This is the body-side half of a toy robot's left upper arm, between shoulder pod and elbow. The datum is the elbow's axis; depths are from the arm's middle plane.

- The outer half meets it on that plane: 25 mm wide, round about the elbow, top 32 mm above it.
- The pod's mouth takes an arm 9.5 mm deep on this side. Two 4 mm pegs reach in to a depth of 7.5 mm, 25.5 mm above the elbow and 6 mm either side.
- The outer half brings a 5 mm pivot to a depth of 2.75 mm and, on its end, a 4.4 mm boss to 3.65, bored 1.7.
- On the pivot swings a link, 8.5 wide and 2.4 thick, centred on the plane. It points from 29.5° ahead of straight down to 7.5° behind, and must stop there. A rubber ring (5 × 2 mm) beside it is to be squeezed to 1.55 mm.
- The forearm is open ahead of the elbow, to 24.8 mm and 6.3 deep. This must look filled. Its side passes outside the arm, from a depth of 9.8 mm, and is cut away within 7 mm of the elbow's axis.
- The right arm is this one's mirror image. Two 0.9 mm wires run down it from the pod and out beside the link, on the body's side.
- 20 N at the fist, 60 mm from the elbow.
- 100,000 a year, silver.

I mould this half in ABS, pulled sideways, with 1.6 mm walls and a 6 mm radius on its outer edge. It is painted silver.

The elbow sets the inside. A hub's face at a depth of 2.75 mm leaves the ring its 1.55 mm beside the link. A 4.5 mm socket in it centres the boss, whose end stands on the socket's floor at 3.65 mm. A 2.2 mm tapping screw then draws the halves together, so the hub, not the screw's tightness, fixes the squeeze. The screw's head sits in a well inside a raised 11 mm ring.

The link leaves through a slot 3 mm deep, whose two ends are the stops. Beside the link that leaves 1.8 mm for the right arm's wires. The pull gives 1,200 / 9.6 = 125 N at a stop. Over the link's 2.4 mm and about 4.3 mm of length that is 12 MPa, shared with the outer half. Ribs 2.4 mm thick back up the ends.

Two 4.2 mm holes take the pod's pegs. A 6 mm deep knuckle fills the forearm's opening. The top edge has half of a 6 mm hole, for the right arm's wires.

The model, in CadQuery:

```python
"""Left arm inner. The origin is at the shoulder, 40 mm above the elbow's axis, in the arm's middle plane; x points away from the body, y to the back, z up."""

import math
import cadquery as cq

UPPER_ARM = 40  # shoulder to elbow
ELBOW_BEND = 42
WALL = 1.6
DRAFT = 1.2
PIN_DRAFT = 0.6
PLAY = 0.1  # a side, between pieces that nest
LEAD_IN = 0.2
SPIGOT, SEAT = 1, 2.5  # a boss enters its mate; the screw's head bears this far behind the joint
SMALL = dict(d=2.2, boss=4.4, well=4.5)  # tapping screw 2.2 x 6.5


def tan(angle):
    return math.tan(math.radians(angle))


def polar(radius, angle, centre=(0, 0)):
    return centre[0] + radius * math.cos(math.radians(angle)), centre[1] + radius * math.sin(math.radians(angle))


def rect(u0, u1, v0, v1, radius=0):
    return [(u0, v0, radius), (u1, v0, radius), (u1, v1, radius), (u0, v1, radius)]


def turned(points, angle, to=(0, 0)):
    return [(*polar(math.hypot(p[0], p[1]), angle + math.degrees(math.atan2(p[1], p[0])), to), *p[2:]) for p in points]


def outline(points, x, inset=0.0):
    """A closed wire at x through corners (y, z, radius), moved in by inset."""
    spots = [cq.Vector(p[0], p[1]) for p in points]
    turn = math.copysign(1, sum(a.cross(b).z for a, b in zip(spots, spots[1:] + spots[:1])))
    corners = []
    for k, (spot, point) in enumerate(zip(spots, points)):
        come, go = (spot - spots[k - 1]).normalized(), (spots[(k + 1) % len(spots)] - spot).normalized()
        inward = cq.Vector(-come.y - go.y, come.x + go.x) * turn
        tip = spot + inward * (inset / (1 + come.dot(go)))
        if not point[2]:
            corners.append([tip])
            continue
        radius = max(point[2] - inset * math.copysign(1, come.cross(go).z * turn), 0.2)
        half = math.acos(come.dot(go)) / 2
        leg = radius * math.tan(half)
        corners.append([tip - come * leg, tip + (go - come).normalized() * (radius * (1 / math.cos(half) - 1)), tip + go * leg])
    corners = [[(p.x, p.y) for p in corner] for corner in corners]
    path = cq.Workplane("YZ", origin=(x, 0, 0)).moveTo(*corners[0][0])
    for k, corner in enumerate(corners):
        if k:
            path = path.lineTo(*corner[0])
        if len(corner) == 3:
            path = path.threePointArc(corner[1], corner[2])
    return path.close().val()


def pad(points, base, top, edge=0.0, inset=0.0, draft=DRAFT):
    """An outline drawn from x = base down to x = top with draft, its far edge rounded."""
    wires = [outline(points, x, inset + abs(x - base) * tan(draft)) for x in (base, top)]
    solid = cq.Workplane(obj=cq.Solid.makeLoft(wires, True))
    return solid.faces("<X").edges().fillet(edge) if edge else solid


def post(at, d, base, top, draft):
    """A round boss, d across at x = base and narrowing toward x = top."""
    high = base - top
    return cq.Workplane(obj=cq.Solid.makeCone(d / 2, d / 2 - high * tan(draft), high, cq.Vector(base, *at), cq.Vector(-1, 0, 0)))


ARM_HALF, ARM_DEEP = 9.5, 12.5
ARM_PEGS = [(6, -14.5), (-6, -14.5)]
PEG = 4
ELBOW = (0, -UPPER_ARM)
ARM = [(-ARM_DEEP, -UPPER_ARM - ARM_DEEP, ARM_DEEP - 0.1), (ARM_DEEP, -UPPER_ARM - ARM_DEEP, ARM_DEEP - 0.1), (ARM_DEEP, -8, 6.5), (-ARM_DEEP, -8, 6.5)]
KNUCKLE = turned([(-8, 7.4, 1.8), (-24, 6.4, 8.5), (-23.6, -7, 10), (-18, -14, 1.8), (-8, -6, 1.8)], 0, ELBOW)
KNUCKLE_HALF = 6
ELBOW_RING, ELBOW_RING_X = 11, 12.3
ELBOW_TRAVEL = 37  # the elbow straightens by this much
ELBOW_SQUEEZED = 1.55
TONGUE_HALF, TONGUE_WIDE = 1.2, 8.5  # the elbow link
ELBOW_JOINT = -TONGUE_HALF - ELBOW_SQUEEZED
FOREARM_SCREW = (-22.5, -5)
TONGUE_ANGLE = math.degrees(math.atan2(FOREARM_SCREW[1], FOREARM_SCREW[0]))

# The way that the elbow link points at each end of its travel, and which of its edges leads there.
BENT = TONGUE_ANGLE + 90 - ELBOW_BEND
ELBOW_ENDS = [(BENT, -1), (BENT + ELBOW_TRAVEL, 1)]

# Outside
ring = rect(-ELBOW_RING / 2, ELBOW_RING / 2, ELBOW[1] - ELBOW_RING / 2, ELBOW[1] + ELBOW_RING / 2, 5.4)
arm = (
    pad(ARM, 0, -ARM_HALF, 6)
    .union(pad(KNUCKLE, 0, -KNUCKLE_HALF, 1.2), clean=False)
    .union(pad(ring, -8.2, -ELBOW_RING_X, 1.2), clean=False)
)

# Room inside, which runs out past the parting and leaves the hub and the elbow's stops
room = pad(ARM, 1, WALL - ARM_HALF, 6 - WALL, WALL).union(pad(KNUCKLE, 1, WALL - KNUCKLE_HALF, inset=WALL), clean=False)
room = room.cut(post(ELBOW, 8.6, ELBOW_JOINT, -12, -PIN_DRAFT), clean=False)
for a, s in ELBOW_ENDS:
    stop = turned(rect(7.5, 14, s * (TONGUE_WIDE / 2 - 0.2), s * (TONGUE_WIDE / 2 + 2.4)), a, ELBOW)
    room = room.cut(pad(stop, 2, -12, draft=-PIN_DRAFT), clean=False)
arm = arm.cut(room, clean=False)

# Where the elbow link leaves the upper arm; its two ends are the elbow's stops.
first, last = (turned([(7, s * TONGUE_WIDE / 2), (17, s * TONGUE_WIDE / 2)], a, ELBOW) for a, s in ELBOW_ENDS)
elbow_slot = cq.Workplane("YZ", origin=(1, 0, 0)).polyline([*first, *last[::-1]]).close().extrude(-(1 + TONGUE_HALF + 1.8))
shoulder_notch = cq.Workplane("XY", origin=(0, 0, -11)).circle(3).extrude(5)
peg_holes = cq.Workplane("YZ", origin=(-6, 0, 0)).pushPoints(ARM_PEGS).circle(PEG / 2 + PLAY).extrude(-5)
arm = arm.cut(elbow_slot, clean=False).cut(shoulder_notch, clean=False).cut(peg_holes, clean=False)

# The well for the head and driver, the clearance hole, and the socket for the mating boss
deep = 14 + ELBOW_JOINT
clear, socket, seat = SMALL["d"] / 2 + PLAY, SMALL["boss"] / 2 + PLAY / 2, SMALL["well"] / 2
profile = [
    (0, -0.1),
    (socket + LEAD_IN + 0.1, -0.1),
    (socket, LEAD_IN),
    (socket, SPIGOT - PLAY),
    (clear, SPIGOT - PLAY),
    (clear, SEAT),
    (seat, SEAT),
    (seat + deep * tan(PIN_DRAFT), deep),
    (0, deep),
]
well = (
    cq.Workplane("XY", origin=(0, *ELBOW))
    .polyline([(ELBOW_JOINT - h, r) for r, h in profile])
    .close()
    .revolve(360, (0, 0), (1, 0))
)
arm = arm.cut(well, clean=False).cut(post(ELBOW, 6.5, 1.5 - ELBOW_RING_X, -14, -5), clean=False)

result = arm
```
